A counterbalance pulls on a robot's cast upper arm through a pin, up to 53 kN. Please design that pin; it goes in from outside and must come out again for service.

All depths are from the outer face of the arm's lug. The outer lug is bored 56 mm, to a depth of 46. Then comes a slot, in which a roller bearing of 40 mm bore turns, with a 1 mm shim at each side. The stack fills 53 to 93 mm, and the load is centred at 73. At 93 mm the inner boss begins, bored 40 mm and 21 mm deep. The outer face has four M8 threads on an 80 mm circle. The bearing needs grease from outside, through a standard M8 × 1 nipple, which mustn't stick out where it could be knocked off. We use 300 a year.

The pin is stepped because the two bores differ. A 40 mm journal, ground, carries the bearing and ends in the inner boss. A 56 mm shoulder fills the outer lug. The shoulder ends 0.2 mm short of the bearing stack, so bearing and shims are held endways but not squeezed. A wheel can't grind a sharp corner between journal and shoulder, and a radius of more than 0.2 mm left there can foul the shim. So that corner has an undercut, 0.3 mm deep and 2.5 mm wide, with a 0.6 mm radius toward the shoulder. Where the shim begins, this radius stands out less than 0.1 mm from the shoulder. The undercut's other end slopes, so that the shim doesn't catch on it when the pin comes out.

Taking the 53 kN as a point load between the middles of the two bores, the journal bends with 53 × 50 × 30.4 / 80.4 = 1.0 kNm. That is 160 MPa on the full section, and about 180 where the grease hole crosses it. The hole's edge raises the plain 160 about 2.8 times, to some 450 MPa; if the load comes and goes fully, that is 225 ± 225. I use 42CrMo4, quenched and tempered to at least 800 MPa, and turned. It bears about 360 MPa in reversed bending, and 225 / 360 + 225 / 800 = 0.91, so it lasts, but with little to spare: a burr or a tool mark at the hole's mouth could start a crack, so the mouth is rounded to 0.5 mm and polished. At the undercut the journal bends with only 53 × 30 × 30.4 / 80.4 = 0.6 kNm, or 100 MPa; the 0.6 mm radius raises that about 3 times, to some 300, so the hole stays the weakest spot.

A 100 mm flange, 8 mm thick, lies on the lug's face with four clearance holes for M8, so the pin can neither turn nor creep out. A plain flange would be hard to get out for service: the inner bore is blind, the flange lies flat on the lug, and only the nipple's small thread would offer a hold. So the flange has two M8 threads right through it for jacking screws, opposite each other on the 80 mm circle and midway between the clearance holes, where the screws press on the lug's plain face. Prop the arm first, as it can drop without the counterbalance; then let off the counterbalance's pressure, and only then jack the pin out.

The nipple sits in a 20 mm well, 11 mm deep, under the flange's face. From there a 7 mm way runs along the axis to a 4 mm cross hole at the middle of the bearing.

CAD program (build123d, mm):

```python
"""Rod pin."""

import math
from dataclasses import dataclass
from build123d import *

STOCK = 4
PITCH = {3: 0.5, 4: 0.7, 5: 0.8, 6: 1, 8: 1.25, 10: 1.5, 12: 1.75, 16: 2, 24: 3}
CLEAR = {3: 3.4, 4: 4.5, 5: 5.5, 6: 6.6, 8: 9, 10: 11, 12: 13.5, 16: 17.5, 24: 26}
TOWER_Z = 226
EAR_Z = 317
BALANCER_Y = -285
ROD_PIN = (20, 196)
LUG_OUT = -358
BORE_D, BARREL_D, ROD_D, PIN_D, PIVOT_DEEP = 60, 70, 30, 40, 70  # bore and pins
WELD_BEVEL = 3.5
PIVOT_COVER_D = 106
PIVOT_DOME = (76, 15)
GLAND_SPIGOT = (61, 18)
ROLLER, SHIM = (40, 51, 68, 38), (40, 50, 1)  # SL04 5008-PP: bore, race, outside, width; DIN 988 shim beside it
STOP_PIN_D = 35
STOP_END_D = 25


def top(z, x=0, y=0):
    return Plane((x, y, z), (1, 0, 0), (0, 0, 1))


def right(y, x=0, z=0):
    """Looks toward -y; its own x and y are x and z."""
    return Plane((x, y, z), (1, 0, 0), (0, -1, 0))


def front(x, y=0, z=0):
    return Plane((x, y, z), (0, 1, 0), (1, 0, 0))


def polar(r, angle, x=0, y=0):
    return x + r * math.cos(math.radians(angle)), y + r * math.sin(math.radians(angle))


def ring(count, circle, start=0):
    return tuple(polar(circle / 2, start + 360 * k / count) for k in range(count))


CENTRE = ((0, 0),)


def turned(profile, plane=Plane.XY, rounds=()):
    """A profile of (radius, z) revolved about the plane's normal. rounds: (corner's index, radius)."""
    with BuildPart() as body:
        with BuildSketch(Plane.XZ) as section:
            with BuildLine():
                Polyline(*profile, close=True)
            make_face()
            for index, radius in rounds:
                fillet(section.vertices().sort_by_distance((*profile[index], 0))[0], radius)
        revolve(axis=Axis.Z)
    return plane.location * body.part


@dataclass
class Holes:
    """Holes from a plane inward: "drill", "tap", "ream" or "flat" (spot face, counterbore)."""

    name: str
    plane: Plane
    spots: tuple
    d: float
    depth: float
    kind: str = "drill"
    through: bool = False
    above: float = 0  # metal may stand this far over the plane
    fine: float = 0  # a fine thread's pitch
    point: int = 140  # the drill's angle

    @property
    def pitch(self):
        return self.fine or PITCH[self.d]

    @property
    def drill_d(self):
        return round(self.d - self.pitch, 2) if self.kind == "tap" else self.d - 0.3 if self.kind == "ream" else self.d

    @property
    def drill_depth(self):
        return self.depth + (1 if self.through else 3 * self.pitch if self.kind == "tap" else 2 if self.kind == "ream" else 0)

    @property
    def tip(self):
        return self.drill_d / 2 / math.tan(math.radians(self.point / 2))

    def places(self, lift=0):
        return [self.plane.location * Pos(x, y, lift) for x, y in self.spots]

    def solids(self):
        r, core, end = self.d / 2, self.drill_d / 2, self.drill_depth
        if self.through or self.kind == "flat":
            steps = [(r, -end), (0, -end)]
        else:
            steps = [(r, -self.depth), (core, -self.depth)] * (core < r) + [(core, -end), (0, -end - self.tip)]
        tool = turned([(0, self.above + 0.5), (r, self.above + 0.5), *steps])
        return [place * tool for place in self.places()]

    def threads(self):
        return [thread(False, self.d, a.position, b.position, self.pitch) for a, b in zip(self.places(), self.places(-self.depth))] if self.kind == "tap" else []


def machine(cuts):
    """Takes the cuts out of the part that is being built."""
    add([solid for cut in cuts for solid in cut.solids()], mode=Mode.SUBTRACT)


def thread(male, d, start, end, pitch=0):
    return {"male": male, "d": d, "pitch": pitch or PITCH[d], "from": list(start), "to": list(end)}


def grease_port(plane, wall, spots=CENTRE):
    """The thread of a DIN 71412 nipple, M8 x 1, and the way from it toward a bearing's groove."""
    return [Holes("grease nipple", plane, spots, 8, 8, "tap", fine=1), Holes("grease way", plane.offset(-8), spots, 7, wall - 8)]


def spot_face(holes, d, depth=STOCK):
    return Holes(f"{holes.name} seat", holes.plane.offset(depth), holes.spots, d, depth, "flat")


rod_pin_holes = Holes("rod pin screws", right(LUG_OUT, *ROD_PIN), ring(4, 80, 45), 8, 16, "tap")
_end, _r, _z = STOP_END_D / 2 - 0.03, STOP_PIN_D / 2 - 0.04, EAR_Z - TOWER_Z - 0.3
_r, _root = BARREL_D / 2, BARREL_D / 2 - WELD_BEVEL
RUN_GAP = 0.25
_r = BORE_D / 2 - RUN_GAP
_r, _z, _bore = GLAND_SPIGOT[0] / 2 - 0.02, -GLAND_SPIGOT[1], ROD_D / 2 + RUN_GAP
_r, _w, _z = PIN_D / 2 - 0.01, 2 * (ROLLER[3] + SHIM[2]), 2 - PIVOT_DEEP
_z = LUG_OUT - BALANCER_Y + ROLLER[3] / 2 + SHIM[2] + 0.2
UNDERCUT = (0.3, 2.5, 0.6)  # lets the wheel grind the journal up to the shoulder: depth, width, radius
ROD_PIN_PROFILE = [(0, _z - 61), (_r - 1, _z - 61), (_r, _z - 59), (_r, _z - UNDERCUT[1]), (_r - UNDERCUT[0], _z - 1.4), (_r - UNDERCUT[0], _z), (27, _z), (27.98, _z + 1), (27.98, 0), (50, 0), (50, 7), (49, 8), (0, 8)]
rod_pin_grease = grease_port(top(-3), BALANCER_Y - LUG_OUT)
rod_pin_well = spot_face(rod_pin_grease[0], 20, 11)
ROD_PIN_CUTS = [Holes("pin screws", top(8), rod_pin_holes.spots, CLEAR[8], 8, through=True), Holes("jacking threads", top(8), ring(2, 80), 8, 8, "tap", True), Holes("grease way", front(PIN_D / 2, 0, LUG_OUT - BALANCER_Y), CENTRE, 4, PIN_D / 2, above=1)]
(_r, _z), _rim = (PIVOT_DOME[0] / 2, PIVOT_DOME[1]), PIVOT_COVER_D / 2
profile = ROD_PIN_PROFILE
cuts = [*ROD_PIN_CUTS, rod_pin_well, *rod_pin_grease]

with BuildPart() as part:
    add(Rot(0, 0, 90) * turned(profile, rounds=[(5, UNDERCUT[2])]))  # the quarter turn keeps the surface's seam clear of the cross hole
    if cuts:
        machine(cuts)
    fillet(part.edges().sort_by_distance((PIN_D / 2, 0, LUG_OUT - BALANCER_Y + 2))[0], 0.5)  # the cross hole's mouth, polished after grinding

result = part.part
```
